A small street sweeper is built on a flat steel deck whose edges overhang its side walls. This part runs under one edge, stiffens it, and gives the workshop a place for a jack.

- Deck: 12 mm thick, underside 412 mm above the road, edge at x = 490 from the centre.
- Side wall under the deck: outer face at x = 318.
- Free strip for the part: x = 440 to 490, and y = 200 to 1,400 along the machine.
- Rear tyre below: top at z = 300.
- Load: half the empty machine on one jack, 780 × 9.81 / 2 = 3.8 kN, anywhere along the part.
- Wet and salty road spray.
- 400 a year, for left and right alike.

A closed section suits a long edge that is pushed up at any point. I use square steel tube, 40 × 40 × 5 mm, sawn to 1,080 mm and welded under the deck. It fits the 50 mm strip and keeps its lower face 72 mm above the tyre.

The overhanging deck strip alone has a second moment of 172 × 12³ / 12 = 25,000 mm⁴ along the machine. The tube adds (40⁴ − 30⁴) / 12 = 146,000 mm⁴ of its own, less 11,000 for its rounded corners. That leaves 135,000 mm⁴, so it spreads a jack's push along the edge. A 60 mm jack saddle loads the two upright walls with 3,800 / (2 × 5 × 60) = 6 MPa, so they won't crush.

Both ends are square cuts, and one length serves either side. There is a 4 mm vent hole in one wall.

Open ends would let salty spray in through a gap of 30 × 30 mm, and the tube would rust from its unpainted inside. So each end is closed by a steel plate of 34 × 34 × 3 mm, welded all round before the tube goes under the deck. The plate laps the tube's walls by 2 mm and leaves a ledge of 3 mm for the weld, which then doesn't stand out beyond the tube's faces. With both plates the part is 1,086 mm long and lies from y = 217 to 1,303, inside its strip. The vent lets the hot air out, and is sealed after painting, with polyurethane sealant wiped flush for the jack.

The part in CadQuery (millimetres):

```python
"""Sill. Built about the tube's middle: z runs along the machine's y, from the tube's end at y = 220, and the wall at -y, with the vent, faces the road."""

import cadquery as cq

TUBE, TUBE_WALL, SILL_Y = 40, 5, (220, 1300)
END_PLATE, END_PLATE_T = 34, 3  # leaves a ledge of 3 all round for the weld


def square_tube(length):
    """Frame tube along z, with a vent."""
    bore = (
        cq.Workplane("XY")
        .rect(TUBE - 2 * TUBE_WALL, TUBE - 2 * TUBE_WALL)
        .extrude(length)
        .edges("|Z")
        .fillet(6 - TUBE_WALL)
    )
    vent = cq.Workplane("XZ", origin=(0, 0, length / 2 + 25)).circle(4 / 2).extrude(TUBE)
    return (
        cq.Workplane("XY")
        .rect(TUBE, TUBE)
        .extrude(length)
        .edges("|Z")
        .fillet(6)
        .cut(bore)
        .cut(vent)
    )


def make_sill():
    """Closed at both ends against road spray; the vent is sealed after painting."""
    length = SILL_Y[1] - SILL_Y[0]
    end_plate = (
        cq.Workplane("XY")
        .rect(END_PLATE, END_PLATE)
        .extrude(END_PLATE_T)
        .edges("|Z")
        .fillet(3)
    )
    return (
        square_tube(length)
        .union(end_plate.translate((0, 0, -END_PLATE_T)))
        .union(end_plate.translate((0, 0, length)))
    )


result = make_sill()
```
